A pulley box has to be fixed to the end of an aluminium beam, but its bearings leave no way for long screws at the top. This part goes between the two. Positions are from the middle of the beam's lower edge.
- Beam end, 54 mm square: M5 threads at (±22, 49.5), 5 mm dowels at (±22.5, 40).
- Box, 60 mm wide and 75 mm high: M5 threads at (±23, 66), the same dowels. It must seat flat.
- Two M5 screws pass from box to beam at (±19, 4.5).
- The dowels' spacing may be 0.4 mm off.
- A 25 mm belt passes at heights 8.6 to 11.4 and 58.6 to 61.4 mm.
- An 11 mm absorber cap, centred 70 mm up, passes through and strikes the box with 1,500 N, away from the beam.
- 400 a year, indoors.

The blow comes 70 mm up, above the beam's top, so the plate works as a short lever between two rows of screws. About the lower screws, the upper pair carries 1,500 x 65.5 / 61.5 = 1,600 N. It sits 16.5 mm above the beam's screws, which makes 26 N m. Across the countersinks 37 mm of width remain, and at 6 mm thickness the stress is about 120 MPa. S235 yields at 235.

The outline is laser-cut, 60 x 72 mm, with 28 mm wide ways from below and above for the belt and the cap. The holes are then machined in one set-up.

The beam's screws are countersunk on the box side, so that the box seats flat. The box's screws go in from the beam side, where their heads stand clear above the beam. One dowel hole is round and the other a slot 6 mm long, which lets the spacing be 0.5 mm off. Zinc plating keeps rust away.

CAD program (CadQuery, mm):

```python
"""Yoke."""

import cadquery as cq

BOTH = (-1, 1)
CLEAR = {3: 3.4, 4: 4.5, 5: 5.5, 6: 6.6}
DOWEL_SLOT = 6  # a piece that is pushed onto two dowels has a round hole for one, and a slot of this length for the other

YOKE_T, YOKE_H, YOKE_WEB = 6, 72, (16, 55)  # a steel plate between beam and box; its web stands between the belt's runs
TIE_X, TIE_Z, YOKE_SCREW_X, YOKE_SCREW_Z, BOX_SCREW_X, BOX_SCREW_Z = 19, 4.5, 22, 49.5, 23, 66
SINK = 11.6
DOWEL_X = 22.5
DOWEL_Z = 40
DOWEL_D = 5
BOX_W = 60
TUNNEL_W = 28

yoke = cq.Workplane("XY").box(BOX_W, YOKE_H, YOKE_T, centered=(True, False, False))
for end, reach in zip((0, YOKE_H), (YOKE_WEB[0], YOKE_H - YOKE_WEB[1])):  # ways for the belt's runs and the absorber's cap
    way = (
        cq.Workplane("XY", origin=(0, end, 0))
        .rect(TUNNEL_W, 2 * reach)
        .extrude(YOKE_T)
        .edges("|Z")
        .fillet(YOKE_T / 2)
    )
    yoke = yoke.cut(way)
yoke = yoke.edges("|Z").edges(">Y").fillet(2)

yoke = (
    yoke.faces(">Z")
    .workplane(origin=(0, 0, YOKE_T))
    # tie and box screws
    .pushPoints([(k * TIE_X, TIE_Z) for k in BOTH] + [(k * BOX_SCREW_X, BOX_SCREW_Z) for k in BOTH])
    .hole(CLEAR[5])
    # beam screws
    .pushPoints([(k * YOKE_SCREW_X, YOKE_SCREW_Z) for k in BOTH])
    .cskHole(CLEAR[5], SINK, 90)
    # dowels
    .pushPoints([(-DOWEL_X, DOWEL_Z)])
    .hole(DOWEL_D)
    .pushPoints([(DOWEL_X, DOWEL_Z)])
    .slot2D(DOWEL_SLOT, DOWEL_D)
    .cutBlind(-YOKE_T)
)

result = yoke
```
